Needed: 50,000 a year of the frame that carries the main circuit board inside a microphone's round housing.

- Datum: the body's axis at pivot height. The sockets look to the rear.
- Board: its back lies 3.7 mm to the far side of the axis. Four ST2.2 screws go through it from the near side, 10.5 mm forward and 21.5 mm rearward, 12 and 46 mm down.
- Floor: 64.5 mm down. Two ST2.2 screws come up 6 mm into the frame, 5.5 mm fore and aft, 13.7 mm to the far side.
- Deck: its underside is 4 mm down, with two ST2.2 screws at the same places, 4.5 mm into the frame.
- Room: a radius of 29.7 mm at the top, 28.7 mm at 50 mm down; the floor is flat out to 19.5 mm.
- Load: a plug pushes the board forward with 50 N, 37 mm down.

Floor screws and deck screws share one plane, 13.7 mm off the axis, so I put a flat plate in that plane. It is ABS, 2 mm thick, parted along its middle; two slides core the screw holes in its ends.

The plate is 37.6 mm wide and ends 50 mm down, where its rear corner still clears the housing by about 0.3 mm. Below that only a strip, 11 mm wide, runs on to the floor. Posts 5 mm across and 9 mm long take the screws at both ends, and two ribs, 5 mm high, stiffen the back between them.

Four bosses stand 9 mm out to the board. The plug's push lies nearer the lower pair, which takes about 50 × 25 / 34 = 37 N, or 18 N each. At a boss's root, 4.7 mm across, that bends with 18 × 9 / 10 = 16 MPa, less than half of what ABS bears. Small fillets ease the roots.

CAD program (FreeCAD, mm):

```python
"""Chassis."""

from math import radians, tan

import FreeCAD as App
import Part
from FreeCAD import Vector

FLOOR_Z = -64.5
WALL = 2
DRAFT = 1
RIB_R = 0.3
DECK_Z = -4
CHASSIS_Y = 13.7
POST_X = 5.5
POST_L = 9
BOSS_D = 5
PILOT_D = 1.7
MAIN_X = 5.5
MAIN_Y = 3.7
MAIN_W = 40
MAIN_LOW = -50
MAIN_HOLES = [(MAIN_X + s * 16, z) for s in (-1, 1) for z in (-12, -46)]
POSTS = [(-POST_X, CHASSIS_Y), (POST_X, CHASSIS_Y)]


def run(height, angle=DRAFT):
    """How far a wall leans over its height."""
    return height * tan(radians(angle))


def pilot(depth, mouth, direction):
    """A drafted hole for a tapping screw, from its mouth along a direction."""
    return Part.makeCone(
        (PILOT_D + run(depth)) / 2,
        (PILOT_D - run(depth)) / 2,
        depth,
        Vector(*mouth),
        Vector(*direction),
    )


far_face = CHASSIS_Y + WALL / 2
near_face = CHASSIS_Y - WALL / 2

# Plate
width = MAIN_W - 2.4
chassis = Part.makeBox(
    width, WALL, DECK_Z - MAIN_LOW, Vector(MAIN_X - width / 2, near_face, MAIN_LOW)
)
chassis = chassis.fuse(
    Part.makeBox(
        2 * POST_X, WALL, DECK_Z - FLOOR_Z, Vector(-POST_X, near_face, FLOOR_Z)
    )
)

# Ribs, with fillets at their feet
rib_low = FLOOR_Z + POST_L
rib_high = DECK_Z - POST_L
lean = run(6)
ribs = []
for s in (-1, 1):
    x = s * (POST_X - 1.5)
    ribs.append(
        Part.makeWedge(
            x - 0.8, CHASSIS_Y, rib_low, rib_low + lean, x - 0.8 + lean,
            x + 0.8, CHASSIS_Y + 6, rib_high, rib_high - lean, x + 0.8 - lean,
        )
    )
chassis = chassis.multiFuse(ribs).removeSplitter()
rib_feet = App.BoundBox(
    -POST_X, far_face - 0.1, rib_low,
    POST_X, far_face + 0.1, rib_high,
)
chassis = chassis.makeFillet(
    RIB_R, [e for e in chassis.Edges if rib_feet.isInside(e.CenterOfMass)]
)

# Bosses, with fillets at their feet
boss_l = CHASSIS_Y - MAIN_Y
boss_r = BOSS_D / 2 - RIB_R
bosses = [
    Part.makeCone(
        boss_r, boss_r + run(boss_l), boss_l, Vector(x, MAIN_Y, z), Vector(0, 1, 0)
    )
    for x, z in MAIN_HOLES
]
chassis = chassis.multiFuse(bosses)
boss_feet = [
    e
    for e in chassis.Edges
    if isinstance(e.Curve, Part.Circle) and abs(e.CenterOfMass.y - near_face) < 0.01
]
chassis = chassis.makeFillet(RIB_R, boss_feet)
for x, z in MAIN_HOLES:
    chassis = chassis.cut(pilot(far_face - MAIN_Y, (x, MAIN_Y, z), (0, 1, 0)))

# Posts at the floor and the deck
for z, up in ((FLOOR_Z, 1), (DECK_Z, -1)):
    posts = [
        Part.makeCylinder(BOSS_D / 2, POST_L, Vector(x, y, z), Vector(0, 0, up))
        for x, y in POSTS
    ]
    chassis = chassis.multiFuse(posts)
    for x, y in POSTS:
        chassis = chassis.cut(pilot(POST_L - WALL, (x, y, z), (0, 0, up)))

result = chassis.removeSplitter()
Part.show(result)
```
